- Supports the sheet roof of an outdoor kiosk on one slope, from ridge to eave. The pitch is 6 degrees.
- Datum: the ridge, at the underside of the roof skin. Distances run down the slope unless called level.
- Two roof skins meet on the rafter's centre line.
- At the ridge it meets the opposite rafter on an upright plane.
- Purlins 25.4 mm deep butt against its sides at the ridge and at 590 mm.
- A 1.9 mm truss web supports it from below, out to 925 mm level.
- An upright sleeve of 25.4 mm diameter crosses it 965 mm level from the ridge, in four of the six places.
- The eave's lip lies under the skin from 1131 mm onward.
- Wind: 700 Pa on 1.0 x 1.16 m, or 0.81 kN.
- Yearly need: 720.

Both skins, the purlins and the eave's lip must lie in one sloping plane, so the rafter's top has to be flat and clear of the lip. I saw it from S235 box section, 50.8 x 25.4 x 2, and paint it after welding.

The 50.8 mm width, less a corner radius of 4 mm on each side, gives each skin 21.4 mm of flat support beside the joint. The 25.4 mm depth matches the purlins, so the ones at 590 mm lie flush with the rafter above and below. They touch its side over the 17.4 mm between the corner radii. The web below takes most of the 0.81 kN of wind directly, so a deeper tube is not needed.

The ridge end is cut plumb: the lower edge is 2.7 mm shorter than the upper one, and two rafters close without a wedge-shaped gap. At 1125 mm long, the rafter stops 6 mm before the eave's lip.

The 25.5 mm sleeve hole is upright in the finished roof, so it runs 6 degrees off square through the tube. It is on the centre line, so one piece serves both slopes.

The model, in FreeCAD:

```python
"""Rafter. Lies along y under z = 0, with a plumb cut at the ridge."""

import FreeCAD as App
import Part
from FreeCAD import Vector
from math import radians, tan

SMALL_TUBE = 25.4
WIDE_TUBE = 50.8
TUBE_WALL = 2
ROOF_BOLT_Y = 965
ROOF_W = 2310
FASCIA_H = 58
ROOF_PITCH = 6
RIDGE_H = FASCIA_H + ROOF_W / 2 * tan(radians(ROOF_PITCH))
RAFTER_L = 1125
RAFTER_HEEL = SMALL_TUBE * tan(radians(ROOF_PITCH))
SLEEVE_D = 25.4
SLEEVE_TOP = 87
X, Y = Vector(1, 0, 0), Vector(0, 1, 0)


def rounded_bar(w, h, length, radius):
    """A bar along y from the origin, centred on the y axis, with rounded long edges."""
    bar = Part.makeBox(w, length, h, Vector(-w / 2, 0, -h / 2))
    long_edges = [e for e in bar.Edges if e.BoundBox.YLength > length / 2]
    return bar.makeFillet(radius, long_edges)


def box_tube(w, h, length, wall=TUBE_WALL):
    outside = rounded_bar(w, h, length, 2 * wall)
    inside = rounded_bar(w - 2 * wall, h - 2 * wall, length, wall)
    return outside.cut(inside)


def slope(s=0):
    """A place under the skin of the +y slope, s down from the ridge."""
    ridge = App.Placement(Vector(0, 0, RIDGE_H), App.Rotation(X, -ROOF_PITCH))
    return ridge * App.Placement(Y * s, App.Rotation())


rafter = box_tube(WIDE_TUBE, SMALL_TUBE, RAFTER_L).translated(Vector(0, 0, -SMALL_TUBE / 2))

x = -WIDE_TUBE / 2
heel = Part.makePolygon([
    Vector(x, 0, 0),
    Vector(x, 0, -SMALL_TUBE),
    Vector(x, RAFTER_HEEL, -SMALL_TUBE),
    Vector(x, 0, 0),
])
rafter = rafter.cut(Part.Face(heel).extrude(X * WIDE_TUBE))

sleeve = Part.makeCylinder(SLEEVE_D / 2 + 0.05, 2 * SLEEVE_TOP, Vector(0, ROOF_BOLT_Y, -SLEEVE_TOP))
rafter = rafter.cut(sleeve.transformed(slope().inverse().toMatrix()))

result = rafter.removeSplitter()
Part.show(result)
```
